A micro servo hangs shaft down in the wrist of a robot arm, between two plates 18 mm apart. Two of these parts, one against each plate, face each other and hold it. Positions are from the midpoint between two posts.

- Posts: hexagonal, 4.7 mm across flats, 29 mm apart, running from plate to plate.
- Servo: case 23 x 12.2 mm, centred. Its tabs are 32.2 mm over both and 2.4 thick, and pass under the posts.
- The servo must not drop, lift or rattle. Its tab holes can't be reached once the wrist is closed.
- Foam pads of 16 x 5 x 1.5 mm are in stock.
- Load: 3.2 N hanging from the servo, and 0.16 N m of twist about its shaft.
- 2,000 a year.

Since no screw can reach the tabs, the holder carries them from below and lets the posts keep them down. It is routed from 6 mm PVC sheet. All but two lips is cut down to a 2.8 mm wall, which leaves 0.1 mm beside the case.

The lips keep the full 6 mm and reach about 3 mm under each tab. Between lip and post there are 2.6 mm for a 2.4 mm tab. The inner ends of the lips stand 23.2 mm apart and locate the case lengthwise.

The eyes are 5.6 x 4.8 mm. They hold each post with a flat toward the tab, because a corner there would take up the play and jam it. They also stop the holder from turning.

A shallow pocket takes the foam pad, which is squeezed by 0.5 mm and stops the rattle. The twist presses on the walls with about 0.16 / 0.023 = 7 N.

The model, in CadQuery:

```python
"""Servo holder."""

import math
import cadquery as cq

MEDIUM = 6
INSIDE_R = 1.6  # inside corners, for a 3 mm cutter
STANDOFF_AF = 4.7
MICRO_L = 23
MICRO_W = 12.2
MICRO_TAB_T = 2.4
ARM_GAP = 18
WRIST_PITCH = 29
HOLDER_LOBE_R, HOLDER_DROP = 4.3, 8.4
HOLDER_EYE = (5.6, STANDOFF_AF + 0.1)  # keys each standoff with a flat toward the servo's tab
HOLDER_PLAY, TAB_PLAY = 0.1, 0.2  # beside the case, and over the tabs
HOLDER_WALL, HOLDER_JAW = (ARM_GAP - MICRO_W) / 2 - HOLDER_PLAY, MICRO_L / 2 + HOLDER_PLAY
HOLDER_LIP = -STANDOFF_AF / 2 - TAB_PLAY - MICRO_TAB_T  # under the standoffs' axes
PAD, PAD_T, PAD_SQUEEZE = (16, 5), 1.5, 0.5  # a foam pad in each holder grips the case
PAD_SEAT = (ARM_GAP - MICRO_W) / 2 - PAD_T + PAD_SQUEEZE


def make_servo_holder():
    """One jaw of the micro servo's cradle, about the middle of the standoffs; two lips reach under the tabs."""
    half, end, jaw = WRIST_PITCH / 2, WRIST_PITCH / 2 + 3.6, HOLDER_JAW
    lobe_foot = -math.sqrt(HOLDER_LOBE_R**2 - (end - half) ** 2)  # where each lobe meets the end
    plate = (
        cq.Workplane("XY")
        .moveTo(-end, lobe_foot)
        .lineTo(-end, -6)
        .lineTo(-12.3, -HOLDER_DROP)
        .lineTo(12.3, -HOLDER_DROP)
        .lineTo(end, -6)
        .lineTo(end, lobe_foot)
        .threePointArc((half, HOLDER_LOBE_R), (half - HOLDER_LOBE_R, 0))
        .lineTo(HOLDER_LOBE_R - half, 0)
        .threePointArc((-half, HOLDER_LOBE_R), (-end, lobe_foot))
        .close()
        .extrude(MEDIUM)
        # the sharp corners beside the lobes, that a round cutter can't reach
        .edges("|Z")
        .edges(cq.selectors.BoxSelector((-20, -3, 0), (20, 1, MEDIUM)))
        .fillet(INSIDE_R)
    )
    case = (
        cq.Workplane("XY", origin=(0, 0, HOLDER_WALL))
        .polyline([(-25, 10), (-25, HOLDER_LIP), (-jaw, HOLDER_LIP), (-jaw, -15), (jaw, -15), (jaw, HOLDER_LIP), (25, HOLDER_LIP), (25, 10)])
        .close()
        .extrude(MEDIUM)
    )
    pad = (
        cq.Workplane("XY", origin=(0, -HOLDER_DROP / 2, PAD_SEAT))
        .rect(*[size + 2 * HOLDER_PLAY for size in PAD])
        .extrude(MEDIUM)
        .edges("|Z")
        .fillet(INSIDE_R)
    )
    eyes = (
        cq.Workplane("XY")
        .rarray(WRIST_PITCH, 1, 2, 1)
        .rect(*HOLDER_EYE)
        .extrude(MEDIUM)
        .edges("|Z")
        .fillet(INSIDE_R)
    )
    return plate.cut(case).cut(pad).cut(eyes)


result = make_servo_holder()
```
